Two Peltier elements cool a gel plate, and their hot side needs a sink for 92 W in a 25 °C room. Aim for no more than 25 K above the room.

Datum: centre of the sink's top face, z up. The elements, 40 x 40 mm, press on it at (0, ±22). Four M3 clamp screws with 7 mm spring washers come up from below at (±35, ±22). The sink hangs from four bosses whose ends lie at z = 0, at (±62, ±45), with screws from below.

An 80 mm fan blows upward through a 76 mm opening, centred, in a shroud. The shroud's floor is at z = -38.5 and its side walls are at x = ±52.25; air leaves at both y ends. A lift mechanism starts at y = 81.

A thermal cut-out, 4 mm in diameter and 18 mm long, must read the metal's temperature, with its leads on the +x side. Quantity: 400 a year.

Air enters from below and leaves at the two y ends, so straight fins along y suit it. That is a constant section, which can be extruded in 6063, sawn to 110 mm and drilled. The elements need a seat flat to about 0.05 mm, which an extruded face of this width does not give, so the profile is extruded with a 7 mm base and its top face is milled down to the 6 mm drawn here.

The base is 134 mm wide to reach the bosses and 6 mm thick. The cut-out's 4.1 mm bore enters its +x edge and leaves only 0.95 mm of metal above and below, so a 4 mm base would be cut open.

There are 19 fins, 1.6 mm thick and 32 mm high, at 5 mm pitch. Their tips stop 0.5 mm above the shroud, so most air has to pass between them. I leave out the fins at x = ±35, which gives 8.4 mm of room for the 7 mm washers.

The fins offer 19 x 2 x 32 x 110 mm = 0.134 m². I estimate 0.25 K/W, so 92 W gives 23 K. That needs a test, because the outer three fins on each side lie beyond the fan opening.

The model, in CadQuery:

```python
"""Heat sink. The origin lies 14 mm above the centre of the sink's top face."""

import cadquery as cq

PLATE, PELTIER = (110, 126, 10), (40, 40, 4)
PELTIERS = [(0, -22), (0, 22)]
CLAMP_SCREWS = [(x, y) for x in (-35, 35) for _, y in PELTIERS]
SINK, SINK_BASE, FIN, FIN_H, FIN_PITCH = (134, 110), 6, 1.6, 32, 5
FINS = [x for x in range(-50, 51, FIN_PITCH) if abs(x) != CLAMP_SCREWS[-1][0]]
SINK_TOP = -PLATE[2] - PELTIER[2]
SINK_UNDER = SINK_TOP - SINK_BASE
SINK_SCREWS = [(x, y) for x in (-62, 62) for y in (-45, 45)]
SINK_CUT_OUT = (18, SINK_TOP - SINK_BASE / 2)

sink = (
    cq.Workplane("XY", origin=(0, 0, SINK_UNDER))
    .rect(*SINK)
    .extrude(SINK_BASE)
    .pushPoints([(x, 0) for x in FINS])
    .rect(FIN, SINK[1])
    .extrude(-FIN_H)
)

screw_holes = (
    cq.Workplane("XY", origin=(0, 0, SINK_UNDER))
    .pushPoints(SINK_SCREWS + CLAMP_SCREWS)
    .circle(3.4 / 2)
    .extrude(SINK_BASE)
)

# The cut-out's bore, drilled from the +x edge in a jig.
sink_holes = (
    cq.Workplane("YZ", origin=(SINK[0] / 2, 0, 0))
    .pushPoints([SINK_CUT_OUT])
    .circle(4.1 / 2)
    .extrude(-16)
)

result = sink.cut(screw_holes).cut(sink_holes)
```
